Please design the pinion that drives a servo's output wheel. It is the most heavily loaded small gear of the train: 184 N at the teeth and 0.54 N·m at stall, 162 rpm running free, in grease.

Heights are from the underside of the brass wheel that drives it, positive upward.
- Driving wheel: bore Ø5.0, 2.4 thick, to be fixed on this part for good. Its teeth add 77 N sideways, in the same direction as the 184 N.
- Output wheel: brass, module 0.5, 32 teeth, 25°, profile shift −0.1, axis 10.75 mm away, from −4.5 to −0.3.
- Pin: fixed, hardened, Ø2 h6, right through.
- Another gear on the same pin ends at −4.55; a fixed thrust face lies at +2.6. The part turns freely between them.

Quantity: 30,000 a year.

The distance of 10.75 gives 11 teeth. At 25° a shift of +0.1 is enough to avoid undercut, and it cancels the wheel's.

The pinion turns 2.9 times for each turn of the output and slides on its pin, so it is case-hardened 16MnCr5: turned, reamed, hobbed, hardened and phosphated to hold grease. The teeth are 4.5 long and cover the whole face of the output wheel.

To carry the driving wheel, the same teeth run on for 2.5 and are turned down to stubs on Ø5.06. They bite into the softer Ø5.0 bore like a knurl, so no key is needed. They end 0.1 above the wheel, and only hard steel meets the thrust face.

The bore is reamed to 2.03, because hardening, phosphate and the press all change it. It runs the full 7.0 length, which keeps the mean pressure on the pin at 261 / (2 x 7.0) = 19 MPa.

The model, in CadQuery:

```python
"""Third pinion, drawn upside down: z = 0 is the end of the stubs, 2.5 above the driving wheel's underside, and z runs downward."""

from math import acos, cos, pi, radians, sin, tan
import cadquery as cq

THIRD_PINION = (0.5, 11, 0.1, 25, 0)  # module, count, shift, angle, topping: turned off the tips
BACKLASH = 0.015
PIN_BORE = 2.03
PRESS, EDGE = 0.06, 0.1  # interference of the pinions' tooth stubs in the wheels; edge break on small turned pieces
THIRD_FACE = 2.4
THIRD_SEAT = 5
THIRD_PINION_FACE = 4.5
THIRD_PROUD = 0.1
THIRD_SEAT_L = THIRD_FACE + THIRD_PROUD


def root_radius(teeth):
    module, count, shift, _, _ = teeth
    return module * (count / 2 - 1.25 + shift)


def tip_radius(teeth):
    module, count, shift, _, topping = teeth
    return module * (count / 2 + 1 + shift) - topping


def polar(radius, angle):
    return radius * cos(angle), radius * sin(angle)


def toothed(teeth, z):
    """Involute outline with rounded roots at height z, one tooth on +X."""
    module, count, shift, angle, _ = teeth
    pressure = radians(angle)
    pitch = module * count / 2
    base, tip, root = pitch * cos(pressure), tip_radius(teeth), root_radius(teeth)
    foot = root + module / 4
    start = max(base, foot)
    half = (pi / 2 + 2 * shift * tan(pressure)) / count - BACKLASH / (2 * pitch) + tan(pressure) - pressure
    radii = [start + (tip - start) * (step / 4) ** 1.5 for step in range(5)]
    flank = [(r, half - tan(acos(base / r)) + acos(base / r)) for r in radii]
    step, heel = 2 * pi / count, flank[0][1]

    outline = cq.Workplane("XY", origin=(0, 0, z)).moveTo(*polar(foot, -heel))
    for tooth in range(count):
        middle = tooth * step
        rising = [polar(r, middle - a) for r, a in flank]
        falling = [polar(r, middle + a) for r, a in reversed(flank)]
        if start > foot:
            outline = outline.lineTo(*rising[0])
        outline = (
            outline.spline(rising[1:], includeCurrent=True)
            .threePointArc(polar(tip, middle), falling[0])
            .spline(falling[1:], includeCurrent=True)
        )
        if start > foot:
            outline = outline.lineTo(*polar(foot, middle + heel))
        outline = outline.threePointArc(polar(root, middle + step / 2), polar(foot, middle + step - heel))
    return outline.close()


def turned(points):
    """A closed polygon of (radius, height) points, revolved about Z."""
    return cq.Workplane("XZ").polyline(points).close().revolve(360, (0, 0), (0, 1))


teeth = THIRD_PINION
face = THIRD_PINION_FACE
seat_d = THIRD_SEAT
seat_l = THIRD_SEAT_L
press = PRESS

seat_r, tip = (seat_d + press) / 2, tip_radius(teeth) + EDGE
length = seat_l + face
bore_r, lead_in = PIN_BORE / 2, EDGE / 2

stub_relief = turned([(seat_r - EDGE, 0), (seat_r, EDGE), (seat_r, seat_l), (tip, seat_l), (tip, 0)])
bore = turned(
    [
        (0, 0),
        (bore_r + lead_in, 0),
        (bore_r, lead_in),
        (bore_r, length - lead_in),
        (bore_r + lead_in, length),
        (0, length),
    ]
)

result = toothed(teeth, 0).extrude(length).cut(stub_relief).cut(bore)
```
